To change the pitch of a helicopter's tail blades, a fork that doesn't spin must push a slider that does, 8 mm along the tail shaft; this piece stands between them and is needed 20 times a year. It carries an 8 × 16 × 5 ball bearing on the slider, and the fork reaches it with two 3 mm pins, one above and one below the shaft, whose tips stand 9.6 mm from the shaft's axis and whose fork faces stand 12.6 mm from it. As the fork swings, the pins move about 0.8 mm across the shaft, from 2 to 2.8 mm ahead of its axis, and a stalled servo puts 82 N on each.

Pushed at one side only, the ring would tilt on its bearing, so both pins have to work on it, above and below. Their line runs up to 2.8 mm ahead of the axis, which the bearing can take, since its balls run 6 mm out. Each runs in a straight groove 3.05 mm wide, cut across the full width, which lets the pin shift sideways as the fork swings but leaves it almost no play along the shaft. The grooves are 3.4 mm deep. Pin tips clear the floor by 0.5 mm, and 1.1 mm of wall stays over the bearing.

The ring is 20 mm wide, 25 mm high and 7 mm long, which leaves 0.1 mm to each fork face and lips of 2 mm beside the grooves. A round pin touches the flat wall of its groove only along a line, 2.6 mm long without the chamfer of its tip. With an effective modulus of 58 000 MPa for steel on aluminium, the pressure there peaks at √(82 × 58 000/(π × 1.5 × 2.6)) = 620 MPa at stall. Under such a line 6061-T6 begins to yield at about 1.7 × 276 = 470 MPa, so a stall can leave a faint mark. At the servo's rated torque, a quarter of that at stall, the peak is 310 MPa, so aluminium will do. The 16 mm seat is bored to H7 from one side against a 1 mm shoulder, and the body is milled from a block and anodised. The shoulder holds the bearing one way only, so the bearing is set with retaining compound, which must take the 2 × 82 = 164 N of a stall the other way; over the seat's 250 mm² that is 0.7 MPa.

The model, in OpenSCAD:

```openscad
// Pitch ring. z lies along the tail shaft. The fork's pins run in a groove above and one below, so that it is pushed evenly above and below the shaft.

$fn = 96;
eps = 0.01;

SIDES = [1, -1];
BEARING_688 = [8, 16, 5];
LEAD_IN = 0.3;
PITCH_RING = [20, 25, 7];
FORK_PIN = [3, 8];
FORK_REACH = 3;  // the fork's pins stand so far out of its faces

RING_GROOVE = FORK_PIN[0] + 0.05;
RING_GROOVE_DEPTH = FORK_REACH + 0.4;

width = PITCH_RING[0];
height = PITCH_RING[1];
length = PITCH_RING[2];
corner = 3;
bore = 13.5;

// A bored seat with its lead-in.
module seat(d, depth) {
    rotate_extrude()
        polygon([
            [0, eps], [d / 2 + LEAD_IN, eps], [d / 2 + LEAD_IN, 0],
            [d / 2, -LEAD_IN], [d / 2, -depth], [0, -depth]
        ]);
}

module ring() {
    difference() {
        linear_extrude(length, center = true)
            difference() {
                offset(r = corner)
                    square([width - 2 * corner, height - 2 * corner], center = true);
                circle(d = bore);
            }

        translate([0, 0, length / 2])
            seat(BEARING_688[1], length / 2 + 2.5);

        for (s = SIDES)
            translate([0, s * height / 2, 0])
                cube([2 * width, 2 * RING_GROOVE_DEPTH, RING_GROOVE], center = true);
    }
}

ring();
```
